A robot hand takes its supply through one round plug beside its wrist column. This part holds the plug to the column.

Measured from the column's axis and from the middle of its slot:
- The column is 30 mm in diameter. Its slot has a flat floor 10.5 mm from the axis and is 15 mm high.
- Two M3 threads lie in the floor, in line with the axis, 4 mm above and below the middle.
- The plug's axis is square to that floor, 25 mm to one side and 11.5 mm up.
- The plug has an M12 thread 9 mm long, a flange 15 mm across flats that seats 13.5 mm from the column's axis, and a 2.5 mm nut.
- A tug on the lead pulls the plug outward with 50 N.
- Dry indoor use; 50 a year.

The slot's floor and the plug's seat lie 3 mm apart, so a flat plate 3 mm thick reaches both without a bend. I mill it from 7075 aluminium: profile and holes from one face, then the back is faced to thickness.

The foot is 14.9 mm high and fits the 15 mm slot with 0.05 mm at each edge. The slot's edges, and not the screws, then stop it from turning when someone screws in the connector. Round the 12.2 mm plug hole the plate keeps a 9.5 mm radius, which backs the whole flange and nut.

The tug bends the plate most at the screws: 50 N x 25 mm = 1,250 N mm. Between and beside the two 3.4 mm holes 8.1 mm of height is left, which gives 103 MPa, about a fifth of the alloy's yield. The inner corner between arm and foot has a radius of about 3 mm, which suits a 6 mm cutter.

The part in CadQuery (millimetres):

```python
"""Plug bracket. It lies behind the plug's flange, and its foot lies in the column's slot.

The origin is on the plug's axis, where the flange seats. X runs toward the column's axis, Y down and Z outward."""

from math import acos, atan2, cos, hypot, pi, sin
import cadquery as cq

COLUMN_D = 30
PLUG_AT = (-25, 13.5, 40)
PLUG_D = 12
PLUG_BRACKET = (3, 9.5, 28.5, 15)  # thickness, radius round the plug, middle and height of its foot
PLUG_SCREW_PITCH = 8
THREADS = {1.6: (0.35, 1.8, 3, 1.6), 2: (0.4, 2.4, 3.8, 2), 2.5: (0.45, 2.9, 4.5, 2.5), 3: (0.5, 3.4, 5.5, 3), 6: (1, 6.6, 10, 6)}


def on(wheel, angle):
    """The point at an angle on the rim of a wheel (x, y, r)."""
    return (wheel[0] + wheel[2] * cos(angle), wheel[1] + wheel[2] * sin(angle))


t, r, middle, height = PLUG_BRACKET
x, y, half = -PLUG_AT[0], PLUG_AT[2] - middle, height / 2 - 0.05
plug = (0, 0, r)
knee = (x - COLUMN_D / 2 + 3, y + half - 3, 3)

# The arm's straight sides touch both the plug's round and the knee.
lean = atan2(knee[1], knee[0])
spread = acos((r - knee[2]) / hypot(knee[0], knee[1]))
right, left = lean - spread, lean + spread
hollow = ((r - (y - half) * sin(right)) / cos(right), y - half)  # where the arm meets the foot

p = (
    cq.Workplane("XY")
    .moveTo(*on(plug, right))
    .lineTo(*hollow)
    .lineTo(x + 5, y - half)
    .lineTo(x + 5, y + half)
    .lineTo(knee[0], y + half)
    .threePointArc(on(knee, (pi / 2 + left) / 2), on(knee, left))
    .lineTo(*on(plug, left))
    .threePointArc(on(plug, lean + pi), on(plug, right))
    .close()
    .extrude(-t)
)
p = p.edges("|Z").edges(">X").fillet(3)
p = p.edges("|Z").edges(cq.selectors.NearestToPointSelector((*hollow, -t / 2))).fillet(3.1)

p = p.faces(">Z").workplane(origin=(0, 0, 0)).hole(PLUG_D + 0.2)
p = (
    p.faces(">Z")
    .workplane(origin=(0, 0, 0))
    .pushPoints([(x, y + side * PLUG_SCREW_PITCH / 2) for side in (-1, 1)])
    .hole(THREADS[3][1])
)

result = p
```
